We need the sliding nut for a robot hand's screw drives: four close fingers and one swings the thumb.

Datum: the axis of its link pin with the rod drawn in; z points the way it pushes.

- It slides in a 7 mm bore in aluminium and travels 10 mm.
- The driving screw is 6-32 UNC, on the rod's axis. Its tip stays at z −3.3, chamfered over 0.5 mm; from z −18 back the screw is wider than its thread.
- A link 3 mm thick, with an eye of 2.3 mm radius, swings on a 2.5 mm pin pressed into the rod.
- A fixed 2.5 mm key pin, square to the link pin, points at the rod's axis at z −5 and ends 2.45 mm from it. It must stop the rod turning and end its travel both ways.

The worst push is 350 N, with 140 N mm of torque from the screw. Greased for life; 2,000 a year.

The rod is nut, slider and clevis in one, so I turn it from phosphor bronze, which runs well on a steel thread and in an aluminium bore. The clevis and keyway are milled afterwards.

It is 6.95 mm across and 20.3 long, and its rear stops 0.3 mm short of the screw's wider part. The thread runs right up to the clevis. At full travel 3.9 mm of full thread still engages, nearly five turns, and 350 N presses on the flanks with about 18 MPa.

The clevis slot is 3.2 mm wide for the 3 mm link, and the pin is pressed into a 2.48 mm hole.

The keyway is 2.6 mm wide and closed at both ends, with 0.15 mm more travel than the finger needs at each end, so it is also the end stop. Its floor lies 2.35 mm from the axis, which leaves 0.6 mm over the thread.

CAD program (build123d, mm):

```python
"""Push rod."""

import math
from build123d import *

KNUCKLE_RANGE = 85
PIN_D = 2.5
SIDE_PLAY = 0.2
CRANK_R = 7.5
CRANK_OPEN = -25
DRIVE_Y = 6.8
DRIVE_LINK_L = 14.5
DRIVE_LINK_T = 3
ROD_D, ROD_L, ROD_HEAD, CLEVIS_DEPTH, ROD_THREAD_L, ROD_DRILL_L, ROD_PLAY, ROD_EDGE = 7, 17.7, 2.6, 2.7, 15.3, 16.5, 0.05, 0.6
KEY_Z = -5
KEYWAY_W = 2.6
KEYWAY_FLOOR = 2.35
OVERTRAVEL = 0.1
SCREW_D, SCREW_LEAD = 3.5, 25.4 / 32  # 6-32 UNC: a lead angle of 4.8 degrees, which locks itself
LEAD_IN = 0.3
TIGHT = -0.02
UP = (Align.CENTER, Align.CENTER, Align.MIN)


def tan(degrees):
    return math.tan(math.radians(degrees))


def polar(radius, degrees):
    return radius * math.cos(math.radians(degrees)), radius * math.sin(math.radians(degrees))


def turned(point, degrees):
    return polar(math.hypot(*point), math.degrees(math.atan2(point[1], point[0])) + degrees)


def outline(points, plane=Plane.XY, radius=0):
    with BuildSketch(plane) as sketch:
        with BuildLine():
            Polyline(*points, close=True)
        make_face()
        if radius:
            fillet(sketch.vertices(), radius)
    return sketch.sketch


def belt(a, ra, b, rb):
    """Two circles and the room between their tangents."""
    way, spread = math.degrees(math.atan2(b[1] - a[1], b[0] - a[0])), math.degrees(math.acos((ra - rb) / math.dist(a, b)))
    on = lambda centre, r, angle: Vector(centre) + Vector(polar(r, way + angle))
    with BuildSketch() as sketch:
        with BuildLine():
            ThreePointArc(on(a, ra, spread), on(a, ra, 180), on(a, ra, -spread))
            Line(on(a, ra, -spread), on(b, rb, -spread))
            ThreePointArc(on(b, rb, -spread), on(b, rb, 0), on(b, rb, spread))
            Line(on(b, rb, spread), on(a, ra, spread))
        make_face()
    return sketch.sketch


def turning(profile):
    """A body of revolution about z from (radius, z) points."""
    return Solid.revolve(outline(profile, Plane.XZ).face(), 360, Axis.Z)


def tapped(plane, d, pitch, depth, drilled):
    """The room of a blind thread and of the drilled hole under it."""
    r = (d - pitch) / 2
    return plane.location * turning([(0, 0), (d / 2, 0), (d / 2, -depth), (r, -depth), (r, -drilled), (0, -drilled - r / tan(70))])


def facing(origin, normal):
    return Plane(origin, z_dir=normal)


def rod_pin(crank, offset, link):
    """How far along its line, which lies at that offset, a rod's pin stands when its link reaches a crank pin ahead."""
    return crank[1] - math.sqrt(link**2 - (offset - crank[0]) ** 2)


CRANK = polar(CRANK_R, CRANK_OPEN)
ROD_PIN_Z = rod_pin(CRANK, DRIVE_Y, DRIVE_LINK_L)
STROKE = rod_pin(turned(CRANK, KNUCKLE_RANGE), DRIVE_Y, DRIVE_LINK_L) - ROD_PIN_Z


def cross_holes(*holes):
    """Holes along x: (side view point, diameter)."""
    with BuildPart() as drills:
        with BuildSketch(Plane.YZ):
            for point, d in holes:
                with Locations(point):
                    Circle(d / 2)
        extrude(amount=10, both=True)
    return drills.part


KEYWAY_Z = (KEY_Z - STROKE - OVERTRAVEL, KEY_Z + OVERTRAVEL)


def threaded_rod(link_t):
    """The nut of a screw drive, with a clevis for its link."""
    r = (ROD_D - ROD_PLAY) / 2
    with BuildPart() as rod:
        revolve(outline([(0, -ROD_L), (r - LEAD_IN, -ROD_L), (r, LEAD_IN - ROD_L), (r, ROD_HEAD - ROD_EDGE), (r - ROD_EDGE, ROD_HEAD), (0, ROD_HEAD)], Plane.XZ), Axis.Z)
        add(tapped(facing((0, 0, -ROD_L), (0, 0, -1)), SCREW_D, SCREW_LEAD, ROD_THREAD_L, ROD_DRILL_L), mode=Mode.SUBTRACT)
        with Locations((0, 0, -CLEVIS_DEPTH)):
            Box(link_t + SIDE_PLAY, 8, 8, align=UP, mode=Mode.SUBTRACT)
        add(cross_holes(((0, 0), PIN_D + TIGHT)), mode=Mode.SUBTRACT)
    return rod.part


with BuildPart() as rod:
    add(threaded_rod(DRIVE_LINK_T))
    with BuildSketch(Plane.XZ.offset(KEYWAY_FLOOR)):
        add(belt((0, KEYWAY_Z[0]), KEYWAY_W / 2, (0, KEYWAY_Z[1]), KEYWAY_W / 2))
    extrude(amount=2, mode=Mode.SUBTRACT)

result = rod.part
```
